This part joins the upright shaft of an indoor printing press to the 200 mm square cap of its column, and also carries the spring plunger that stops the turntable at each station; 300 a year are needed. The cap has four 11 mm holes on a 124 mm square about the shaft's axis, the shaft ends in a 40 mm spigot 10 mm long under a 48 mm collar, and an 80 mm hub turns 23 mm above the cap. The plunger sits in an upright boss 32 mm across, 195 mm from the axis on the cap's diagonal, is set with a hexagon key from below and presses down with up to 140 N, while the shaft brings a tilt of 150 N x 1.115 m = 167 N m.

Shaft and plunger need a fixed position to each other, so one flat plate carries both. It is laser cut from 15 mm S235.

The 40.3 mm bore takes the spigot with about 0.15 mm a side. The spigot ends 5 mm above the underside, which leaves room to weld it from below while the plate still lies flat on the cap. Above, 8 mm remains under the turning hub. Across the bore, the full tilt gives 167 000 / 4490 = 37 MPa.

A nose 50 mm wide reaches out over the cap's corner to the plunger. From the nearest bolt the lever is 107 mm, so 140 N causes only 15 000 / 1875 = 8 MPa. The nose leaves 9 mm beside the boss for its weld. A 22 mm hole under the boss lets the key through and leaves a 5 mm ring for the boss to stand on.

The model, in FreeCAD:

```python
"""Shaft flange. The nose at its rear corner carries the detent."""

import FreeCAD as App
import Part
from FreeCAD import Vector

SLAB = 15
CLEAR = {8: 9, 10: 11, 12: 13.5}  # clearance holes
FLANGE_W, FLANGE_HOLES = 160, 124
BEARING_BORE = 40
DETENT_R = 195
NOSE_W = 50
NOSE_HOLE = 22
SIDES = (-1, 1)
NOSE = App.Placement(Vector(0, 0, 0), App.Rotation(Vector(0, 0, 1), 45)) * App.Placement(
    Vector(DETENT_R, 0, 0), App.Rotation()
)
FLANGE_BOLTS = [Vector(s * FLANGE_HOLES / 2, e * FLANGE_HOLES / 2, 0) for s in SIDES for e in SIDES]

flange = Part.makeBox(FLANGE_W, FLANGE_W, SLAB, Vector(-FLANGE_W / 2, -FLANGE_W / 2, 0))
flange = flange.makeFillet(15, [e for e in flange.Edges if e.BoundBox.ZLength > SLAB / 2])

# nose, drawn about its hole and reaching back to the flange centre
r = NOSE_W / 2
sides = Part.makePolygon([Vector(0, r, 0), Vector(-DETENT_R, r, 0), Vector(-DETENT_R, -r, 0), Vector(0, -r, 0)])
tip = Part.Arc(Vector(0, -r, 0), Vector(r, 0, 0), Vector(0, r, 0)).toShape()
nose = Part.Face(Part.Wire(sides.Edges + [tip])).extrude(Vector(0, 0, SLAB))
nose = nose.transformed(NOSE.toMatrix())

holes = [Part.makeCylinder(BEARING_BORE / 2 + 0.15, SLAB)]
holes += [Part.makeCylinder(CLEAR[10] / 2, SLAB, p) for p in FLANGE_BOLTS]
holes.append(Part.makeCylinder(NOSE_HOLE / 2, SLAB, NOSE.Base))

result = flange.fuse(nose).removeSplitter().cut(holes)
Part.show(result)
```
